- A shelf in a service robot has a tank standing up through its middle. It must go in and come out with the tank in place. Design the piece or pieces that repeat.
- Tank: 170 across, on the shelf's centre.
- End walls: at least 408 apart. The long sides are open.
- Brackets: one at each end, 85 wide, reaching in to 160 from the centre. Each has M5 threads 176 from the centre and 14 to either side of the middle line. Bracket tops are 12 below the shelf's top.
- A loose 2 mm mat lies on the shelf and must not slide off.
- Load: 100 N, possibly all on one side of the tank.
- People brush past the open sides. Disinfectant drips on it.
- Two shelves in each of 200 robots a year.

Since the tank stays put, the shelf is split along its length and two equal halves close round it. Turned about, one piece serves both sides, so 800 a year come from a single routing program and no mould.

Each half is 12 mm ABS plate, 406 long, and reaches 166 out from the middle line. Beside the tank, 79 mm of width remains. With 100 N there on the 320 span, the 10 mm left under the mat sees 100 × 320/4 ÷ 1,317 = 6 MPa. The bracket ends 42.5 from the middle line, so a load at the outer edge also tips the half over it. It tips hardest about 130 toward one end, where the edge is 142 from the middle line. That end then bears 100 × 290/320 = 90.6 N and takes 90.6 × 99.5 = 9,015 N mm across the 43 mm that lie on the bracket, which makes 9,015 ÷ 717 = 13 MPa, and its screw holds down 9,015 ÷ 28.5 = 316 N. ABS yields at about 40 MPa and, dry, bears both stresses. Disinfectant can craze ABS that stays under stress, so a half loaded in this way must still be tried with the one in use.

The cut-out has a radius of 87 and leaves 2 mm round the tank. A recess 2 deep inside a rim, 7 mm wide along the sides and 6 at the ends, holds the mat flush, and the mat covers the seam and the countersunk M5 screws. The upper outside edge is rounded to 4 mm for the people who brush past.

The part in CadQuery (millimetres):

```python
"""Shelf."""

import cadquery as cq

SEAM = 0.5
CLEAR = {3: 3.4, 4: 4.5, 5: 5.5, 6: 6.6, 8: 9}  # ISO 273, medium
SHELF_T = 12
SHELF_RIM = 7
SHELF_EDGE_R = 4
MAT_T = 2
SHELF_ROWS = [(203, 80), (175, 115), (130, 142), (70, 160), (0, 166)]
TANK_R = 85
TANK_ROOM = 2
SHELF_SCREW = (176, 14)
SHELF_SCREWS = [(x * SHELF_SCREW[0], y * SHELF_SCREW[1]) for x in (1, -1) for y in (1, -1)]


def beside(curve, gap, count=60):
    """Points that run gap to the left of a curve in the XY plane."""
    points = []
    for k in range(count + 1):
        left = cq.Vector(0, 0, 1).cross(curve.tangentAt(k / count))
        points.append((curve.positionAt(k / count) + left * gap).toTuple()[:2])
    return points


def through(rows):
    return cq.Edge.makeSpline([cq.Vector(*row) for row in rows])


def corner(curve, r):
    """Where a round of radius r leaves the curve, and the height of its centre."""
    side = curve.startPoint().x
    low, high = curve.paramAt(0), curve.paramAt(0.5)
    for _ in range(50):
        u = (low + high) / 2
        left = cq.Vector(0, 0, 1).cross(curve.tangentAt(u, mode="parameter"))
        centre = curve.positionAt(u, mode="parameter") + left * r
        if centre.x > side - r:
            low = u
        else:
            high = u
    return u, centre.y


def shelf_outline(deep=0):
    """The half of the outline behind the seam, with rounded corners."""
    flank = through([*SHELF_ROWS, *[(-x, y) for x, y in SHELF_ROWS[-2::-1]]])
    curve = through(beside(flank, deep, 24))
    side = curve.startPoint().x
    u, y = corner(curve, 25 - deep)
    back = curve.trim(u, curve.paramAt(0) + curve.paramAt(1) - u)

    up = cq.Vector(0, 1, 0)
    front_right, front_left = cq.Vector(side, SEAM / 2), cq.Vector(-side, SEAM / 2)
    right, left = cq.Vector(side, y), cq.Vector(-side, y)
    return cq.Wire.assembleEdges(
        [
            cq.Edge.makeLine(front_right, right),
            cq.Edge.makeTangentArc(right, up, back.startPoint()),
            back,
            cq.Edge.makeTangentArc(left, up, back.endPoint()),
            cq.Edge.makeLine(left, front_left),
            cq.Edge.makeLine(front_left, front_right),
        ]
    )


shelf = (
    cq.Workplane("XY")
    .add(shelf_outline())
    .toPending()
    .extrude(-SHELF_T)
    .faces(">Z")
    .edges("not <Y")
    .fillet(SHELF_EDGE_R)
)
shelf = shelf.cut(cq.Workplane("XY").add(shelf_outline(SHELF_RIM)).toPending().extrude(-MAT_T))
shelf = shelf.cut(cq.Workplane("XY").circle(TANK_R + TANK_ROOM).extrude(-SHELF_T))
shelf = (
    shelf.copyWorkplane(cq.Workplane("XY", origin=(0, 0, -MAT_T)))
    .pushPoints(SHELF_SCREWS[::2])
    .cskHole(CLEAR[5], 2 * 5.6, 90)  # ISO 10642 M5
)

result = shelf
```
